The two upper clamps of a transformer lie on either side of its core. This part bonds one to the other, so that a fault to either of them reaches earth.

- Measured from the core's middle plane, each clamp has a level, bare top face from 134 to 182 mm.
- Each face has an M8 thread at 162 mm. The screws have washers of 18 mm.
- The core stands higher than these faces, but both threads lie beyond its end, where the way from one face to the other is free.
- The core's stack thickness varies, so the distance between the threads can be off by about 2 mm.
- The part must not stick out past the clamps' outer edges.
- Fault current: 7.6 kA for 0.2 s.
- Dry indoor air, decades without attention.
- Yearly need: 300.

The two faces are level with each other, so a straight flat strip does the job without bends. I saw it from 20 x 2 copper, drill it and tin it, so that the contact faces stay sound on bare steel.

The full section is 40 mm². At 7.6 kA it carries 190 A/mm², which warms it by about 40 K in 0.2 s.

The holes are 11 for M8 screws. That takes up 1.5 mm at each end, enough for the stack's scatter. It also leaves only 18 mm² beside a hole. This is acceptable because the washer presses the strap on the clamp there, and part of the current has left it before the narrowest point. A fault test should confirm it.

The length is 352: each end runs 14 past its hole and stops 6 short of the clamp's edge.

The part in build123d (millimetres):

```python
"""Bonding strap."""

from build123d import *

CORE_STEPS = [(145, 74), (135, 87), (125, 96), (110, 106), (95, 113), (75, 120), (50, 126)]  # sheet width, half depth of the stack
CORE_Y = CORE_STEPS[-1][1]
TIE_T = 6
STRIP_T = 2
EARTH_STRIP_END = 14
CLAMP_Y = CORE_Y + STRIP_T + TIE_T
GAUGE_Y = CLAMP_Y + 28
STRAP_W, STRAP_T, STRAP_L = 20, 2, 2 * (GAUGE_Y + EARTH_STRIP_END)  # it bonds the upper clamps to each other
CLEAR = {4: 4.5, 6: 6.6, 8: 9, 10: 11, 12: 13.5}  # ISO 273, medium
UP = (Align.CENTER, Align.CENTER, Align.MIN)
BOTH = (-1, 1)
Z_WAY = [0, 0, 1]


def drillings(holes, depth):
    """What the drill takes out. Each row of holes is (diameter or thread, the drill's way, places where it enters)."""
    with BuildPart() as cores:
        for size, along, places in holes:
            with Locations(*[Plane(place, z_dir=along) for place in places]):
                Cylinder(float(str(size).lstrip("M")) / 2, depth, align=UP)
    return cores.part


STRAP_HOLES = [(CLEAR[10], Z_WAY, [(0, s * GAUGE_Y, 0) for s in BOTH])]  # wide for M8: they take up the scatter of the core's stack

with BuildPart() as part:
    Box(STRAP_W, STRAP_L, STRAP_T, align=UP)
    add(drillings(STRAP_HOLES, STRAP_T), mode=Mode.SUBTRACT)

result = part.part
```
